Between a drone's foam body and each removable wing sits a 20 mm wide rib in two halves, and this is the lower half, used on both sides of the aircraft, 400 a year. With y aft of the leading edge and z up from the chord plane, the rib follows a wing section of 292 mm chord, 38 mm thick and cambered 4%; the halves part at z = 10 from y = 50 to 200 and slope to z = 0 near both ends, closing round tubes of 14 mm at y = 85 and 12 mm at y = 170 and round a connector of 38 × 12 mm at y = 127, whose 44 mm wide, 2 mm thick flange stands in mid-width. The upper half has seats for 2.9 × 19 mm tapping screws at y = 19, 42 and 187, at heights of z = 13, 20 and 21; wing bending stays in the tubes, so the rib takes only the push and pull of the connector and up to 12 N from a latch.

The loads are small but the shape is busy: half bores, a connector seat and an outer skin that follows the wing. Sintered PA12 makes that in one piece, and 400 a year don't justify an injection mould.

The rib is hollow, with an outer wall of about 1.5 mm over most of its length. From y = 72 to 182, where tubes and connector sit, both faces have 1.4 mm webs, which stiffen the skin. They are open round the connector, so the push of the plug goes through its flange into two posts that stand on the skin between the webs. The tubes lie in half bores of 14.1 and 12.1 mm.

The connector's flange drops into a 2.3 mm slot in two posts. The slot, not glue, stops the connector moving when the wing is plugged in or pulled off.

Three 9 mm bosses with 2.3 mm holes take the screws from above. Everything is symmetrical about mid-width, so one part serves left and right.

The part in CadQuery (millimetres):

```python
"""Lower root rib."""

import math
import cadquery as cq

CHORD = 292
THICKNESS = 38
CAMBER = 0.04  # NACA four-digit section
TRAILING_EDGE = 3.2
ROOT_RIB = (91, 111)
GLUE = 0.1  # play of the tube bores, on diameter
SPAR_Z = 10
MAIN_Y = 85
MAIN_D = 14
REAR_Y = 170
REAR_D = 12
SPARS = [(MAIN_Y, MAIN_D), (REAR_Y, REAR_D)]
CHANNEL_Y = 127
ROOT_SCREWS = (19, 42, 187)


def ordinate(s, chord, thickness, camber, side, edge=TRAILING_EDGE):
    """Height of an aerofoil's upper (1) or lower (-1) face at the share s of its chord."""
    mean = camber * chord * (s * (0.8 - s) / 0.16 if s < 0.4 else (1 - s) * (s + 0.2) / 0.36)
    half = 5 * thickness * (0.2969 * math.sqrt(s) - 0.126 * s - 0.3516 * s ** 2 + 0.2843 * s ** 3 - 0.1036 * s ** 4)
    return mean + side * (half + edge * s / 2)


def aerofoil(plane, lead, trail, thickness, edge=TRAILING_EDGE):
    chord = trail - lead
    shares = [(1 - math.cos(k * math.pi / 20), -1 if k > 0 else 1) for k in range(-10, 11)]
    points = [(lead + s * chord, ordinate(s, chord, thickness, CAMBER, side, edge)) for s, side in shares]
    return plane.spline(points, parameters=[float(k) for k in range(21)]).close()


def root_screw_seat(y):
    return round(ordinate(y / CHORD, CHORD, THICKNESS, CAMBER, 1) - 3.5)


width, wall = ROOT_RIB[1] - ROOT_RIB[0], 1.4
side = cq.Workplane("YZ", origin=(-width / 2, 0, 0))
floor = cq.Workplane("XY", origin=(0, 0, -15))
web = (MAIN_Y - 13, REAR_Y + 12)

# Hollow between the webs, screw columns, spar sleeves and channel walls
room = (
    aerofoil(side, wall, CHORD, THICKNESS - 1.6, edge=0.8)
    .extrude(width)
    .cut(cq.Workplane("XY").box(30, 28, 40).translate((0, 286, 0)))
    .cut(floor.pushPoints([(0, y) for y in ROOT_SCREWS]).circle(9 / 2).extrude(50))
    .cut(
        floor.pushPoints([(i * (width - wall) / 2, sum(web) / 2) for i in (-1, 1)])
        .rect(wall, web[1] - web[0])
        .extrude(50)
    )
    .cut(floor.pushPoints([(0, CHANNEL_Y + i * 43 / 2) for i in (-1, 1)]).rect(5, 4.6).extrude(50))
)
for y, d in SPARS:
    room = room.cut(side.moveTo(y, SPAR_Z).circle(d / 2 + wall).extrude(width))

rib = aerofoil(side, -0.4, CHORD, THICKNESS + 0.8).extrude(width).cut(room)
for y, d in SPARS:
    rib = rib.cut(side.moveTo(y, SPAR_Z).circle((d + GLUE) / 2).extrude(width))
rib = rib.cut(cq.Workplane("XY").box(width, 38.4, 12.4).translate((0, CHANNEL_Y, SPAR_Z)))
rib = rib.cut(cq.Workplane("XY").box(2.3, 44.4, 12.4).translate((0, CHANNEL_Y, SPAR_Z)))

split = [(-5, 0), (2, 0), (50, SPAR_Z), (200, SPAR_Z), (CHORD - 2, 0), (300, 0)]
far = -50
rib = rib.intersect(
    cq.Workplane("YZ").polyline([*split, (300, far), (-5, far)]).close().extrude(width / 2 + 1, both=True)
)
for y in ROOT_SCREWS:
    bottom = root_screw_seat(y) - 20
    rib = rib.cut(cq.Workplane("XY", origin=(0, y, bottom)).circle(2.3 / 2).extrude(40 - bottom))

result = rib
```
